The float of an underwater vehicle is two thin shells bolted together at a flange. Two of these parts, one above and one below, stiffen and cover the rear half of that flange, from x = 0 aft. In the joint's plane the shells' wall runs at x −214 and y ±116.5, with corners of 18 mm radius. Round (0, ±103.5) it is notched to a radius of 53, with shoulders of 22. Each flange stands out 10 mm and is 1.3 thick. M3 bolts pass at (−18.6, ±60.9), (−45.9, ±95.9), (−86, ±123), (−145, ±123), (−195, ±123), (−220.5, ±90) and (−220.5, ±30). Corner bumpers grip the finished rim in a groove that reaches 12.2 mm from the wall and is 9.5 high. It meets sun, sea water and knocks; 100 a year.

A thin flange needs even clamping between bolts up to 60 mm apart, so I make one continuous rim, not separate washers. ASA stands sun and salt water. The rim is flat on one side, so it prints lying down without supports.

It rises to 4.75 mm over the joint, half the bumper's groove, and is itself 4.55 mm high. It ends 12 mm from the wall, 0.2 short of the groove's floor. A step 1.1 deep, up to 1.3 over the joint, takes the flange and leaves 3.45 mm of plastic over it. Beyond the flange a lip 1.7 mm wide hides its cut edge. The lip stops 0.2 mm short of the joint, so the two rims clamp the flange and not each other.

The inner edge keeps 0.6 mm off the shell's wall. At x = 0 the end is cut 0.1 back, to leave a gap to the front half. Being symmetrical about the centreline, the piece turns over to fit below.

CAD program (OpenSCAD, mm):

```openscad
// Stern trim.

$fn = 96;

CLEAR_3 = 3.4;
LEAD_IN = 0.5;
PRINT_PLAY = 0.2;
UPRIGHT_Y = 103.5;
FLOAT_STERN = -214;
FLOAT_SIDE = 116.5;
NOTCH_R = 53;
SHOULDER_R = 22;
CORNER_R = 18;
SHELL_FLANGE = 10;
SHELL_FLANGE_T = 1.3;
TRIM_W = 12;
TRIM_H = 4.75;
TRIM_GAP = 0.6;
// Bolt centres, 6.5 outside the float's wall
FLANGE_SPOTS = [[-18.6, 60.9], [-45.9, 95.9], [-86, 123], [-145, 123], [-220.5, 30]];
STERN_BUMPER_SPOTS = [[-195, 123], [-220.5, 90]];
end = -1;
eps = 0.01;

// Centres of the rounded corner and of the shoulder beside the notch
corner = [FLOAT_STERN + CORNER_R, FLOAT_SIDE - CORNER_R];
shoulder_y = FLOAT_SIDE - SHOULDER_R;
shoulder = [-sqrt(pow(NOTCH_R + SHOULDER_R, 2) - pow(UPRIGHT_Y - shoulder_y, 2)), shoulder_y];
shoulder_turn = atan2(UPRIGHT_Y - shoulder.y, -shoulder.x);

function arc(centre, r, from, to, first = 0, steps = 48) =
    [for (i = [first:steps])
        let (a = from + (to - from) * i / steps)
        centre + r * [cos(a), sin(a)]];

// Port side of the plan, from the stern to just past the middle of the notch
function port_side(grow) = concat(
    arc(corner, CORNER_R + grow, 180, 90),
    arc(shoulder, SHOULDER_R + grow, 90, shoulder_turn),
    arc([0, UPRIGHT_Y], NOTCH_R - grow, 180 + shoulder_turn, 280, first = 1)
);

// The foot of the float's wall, grown outward.
function float_plan(grow = 0) =
    let (port = port_side(grow))
    concat(port, [for (i = [len(port) - 1:-1:0]) [port[i].x, -port[i].y]]);

// The grown plan as a plate from z0 to z1, chamfered at both faces.
module chamfered_plate(grow, z0, z1, c) {
    levels = [[z0, grow - c], [z0 + c, grow], [z1 - c, grow], [z1, grow - c]];
    n = len(float_plan(grow));
    points = [for (level = levels) for (p = float_plan(level[1])) [p.x, p.y, level[0]]];
    // Two triangles for each side of the plan, between neighbouring levels
    walls = [for (k = [0:len(levels) - 2]) for (i = [0:n - 1])
        let (j = (i + 1) % n, low = k * n, high = low + n)
        for (triangle = [[low + i, low + j, high + j], [low + i, high + j, high + i]])
            triangle];
    bottom = [for (i = [n - 1:-1:0]) i];
    top = [for (i = [0:n - 1]) (len(levels) - 1) * n + i];
    polyhedron(points = points, faces = concat([bottom], walls, [top]), convexity = 6);
}

// Round holes on both sides of the float.
module bore(spots, d, depth) {
    for (p = spots, s = [1, -1]) // port, starboard
        translate([p.x, s * p.y, -eps])
            cylinder(d = d, h = depth + 2 * eps);
}

difference() {
    chamfered_plate(TRIM_W, PRINT_PLAY, TRIM_H, LEAD_IN);

    translate([0, 0, -eps])
        linear_extrude(height = TRIM_H + 2 * eps, convexity = 6)
            polygon(float_plan(TRIM_GAP));

    // the lip hides the shell's edge
    translate([0, 0, -eps])
        linear_extrude(height = SHELL_FLANGE_T + eps, convexity = 6)
            polygon(float_plan(SHELL_FLANGE + 0.3));

    bore(concat(FLANGE_SPOTS, STERN_BUMPER_SPOTS), CLEAR_3, TRIM_H);

    // the joint with the bow trim
    translate([end * PRINT_PLAY / 2, -150, -1])
        cube([50, 300, TRIM_H + 2]);
}
```
